- Drives a pivot unit's rod both ways and is the stop at both ends.
- Tube: 125 mm bore, anodised aluminium.
- Caps: their rims, 116 to 122 mm in diameter, stand 197 mm apart. The stroke must be 139.5 mm.
- Rod, measured from the piston's front face: 36 mm seat to z = 31.7, M35 x 1.5 thread from z = 35 to 71.
- In front, a loose 50 mm sleeve must be clamped against the rod's shoulder.
- Behind, another nut on the same thread begins at z = 58.
- Air: up to 6 bar on either side, 7.2 kN, 37 mm/s. Landed at the rear, air and tooling together press with up to 11.8 kN.
- No metal may rub on the tube, and no air may pass along the rod.
- Quantity: 300 a year.

Length comes first: 197 less 139.5 leaves 57.5 mm, enough for two seals and a guide between them. With 11.8 kN at most, 6061 aluminium is ample, and it keeps the moving mass low. It is turned from a sawn slug, with seat, outside and grooves in one chucking so that they run true.

The body is 124.4 mm across, 0.3 mm clear of the tube all round. Two outer grooves hold U-cups, one for each direction of pressure. A wide groove in the middle holds a wear band, the only thing besides the seals that touches the tube.

The piston is its own nut. A 21 mm thread at the rear pulls it forward and clamps the sleeve, while the plain 36 mm bore ahead centres it. An O-ring in that bore stops air along the rod. Two 8 mm holes in the rear face take a pin spanner. Once landed, 11.8 kN on the cap's rim is about 10.5 MPa.

The part in build123d (millimetres):

```python
"""Piston. Screws onto the rod and clamps the cushion sleeve against its shoulder."""

import math
from typing import NamedTuple
from build123d import *

DRILL_POINT = 140
LEAD = 0.5  # lead-in chamfer of holes and small pieces
BIG_LEAD = 1


class Drilled(NamedTuple):
    """A hole from its mouth inward: counterbore or lead-in, the finished size d, then what is left of the drill."""
    d: float
    depth: float
    drill: float
    drilled: float
    through: bool = False
    pitch: float = 0
    lead: float = 0
    head: float = 0
    head_depth: float = 0
    point: float = DRILL_POINT


class Groove(NamedTuple):
    root: float
    z: float
    width: float


def plain(d, depth, through=True, **more):
    return Drilled(d, depth, d, depth, through, **more)


def half_section(points):
    """The face on Plane.XZ inside (diameter, z) points."""
    corners = [(d / 2, 0, z) for d, z in points]
    return Face(Wire.make_polygon([p for p, q in zip(corners, corners[1:] + corners[:1]) if math.dist(p, q) > 1e-6]))


def turned(outside, bore=None):
    """The half section between an outside profile and a bore, both listed with z rising."""
    bore = bore or [(0, outside[0][1]), (0, outside[-1][1])]
    return half_section([*outside, *reversed(bore)])


def groove_section(groove, mouth):
    """The section of a groove from its root out past the diameter that it is cut into."""
    past = mouth + math.copysign(1, mouth - groove.root)
    end = groove.z + groove.width
    return half_section([(groove.root, groove.z), (past, groove.z), (past, end), (groove.root, end)])


def round_bar(d, start, end, lead=LEAD):
    return [(d - 2 * lead, start), (d, start + lead), (d, end - lead), (d - 2 * lead, end)]


class Drilling(BasePartObject):
    """Cuts a Drilled hole at each location, along its -Z."""

    def __init__(self, hole):
        if hole.head:
            mouth = [(hole.head, 2), (hole.head, -hole.head_depth), (hole.d, -hole.head_depth)]
        else:
            mouth = [(hole.d + 2 * hole.lead, 0), (hole.d, -hole.lead)]
        cone = 0 if hole.through else hole.drill / 2 / math.tan(math.radians(hole.point / 2))
        end = [(hole.d, -hole.depth), (hole.drill, -hole.depth)] if hole.drilled > hole.depth else []
        last = hole.drill if end else hole.d
        section = half_section([(0, mouth[0][1]), *mouth, *end, (last, -hole.drilled), (0, -hole.drilled - cone)])
        super().__init__(Solid.revolve(section, 360, Axis.Z), mode=Mode.SUBTRACT)


BORE = 125
ROD_SEAT = 36
ROD_THREAD = 35
PISTON_L = 57.5
PISTON_D = BORE - 0.6
PISTON_THREADED = 21
PISTON_OUTSIDE = round_bar(PISTON_D, 0, PISTON_L, BIG_LEAD)
PISTON_INSIDE = [(ROD_SEAT + 2, 0), (ROD_SEAT, 1), (ROD_SEAT, PISTON_L - PISTON_THREADED), (ROD_THREAD, PISTON_L - PISTON_THREADED),
                 (ROD_THREAD, PISTON_L - LEAD), (ROD_THREAD + 2 * LEAD, PISTON_L)]
PISTON_SPANNER_HOLE, PISTON_SPANNER_HOLES = plain(8, 8, through=False), [(40, 0), (-40, 0)]
CUP_ID, CUP_H, CUP_LAND = 110, 8, 6
CUP_GROOVES = [Groove(CUP_ID, z, CUP_H + 0.4) for z in (CUP_LAND, PISTON_L - CUP_LAND - CUP_H - 0.4)]
BAND_ID, BAND_W = 122, 15
BAND_GROOVE = Groove(BAND_ID, (PISTON_L - BAND_W - 0.3) / 2, BAND_W + 0.3)
PISTON_BORE_GROOVE = Groove(40, 10, 3.3)


def turned_piece(outside, bore=None, grooves=()):
    """A piece that is only turned; grooves are (groove, the diameter it is cut into)."""
    with BuildPart() as piece:
        revolve(turned(outside, bore), Axis.Z)
        for groove, mouth in grooves:
            revolve(groove_section(groove, mouth), Axis.Z, mode=Mode.SUBTRACT)
    return piece.part


with BuildPart() as piston:
    add(turned_piece(PISTON_OUTSIDE, PISTON_INSIDE, [*[(g, BORE) for g in (*CUP_GROOVES, BAND_GROOVE)], (PISTON_BORE_GROOVE, ROD_SEAT)]))
    with Locations(*[(x, y, PISTON_L) for x, y in PISTON_SPANNER_HOLES]):
        Drilling(PISTON_SPANNER_HOLE)

result = piston.part
```
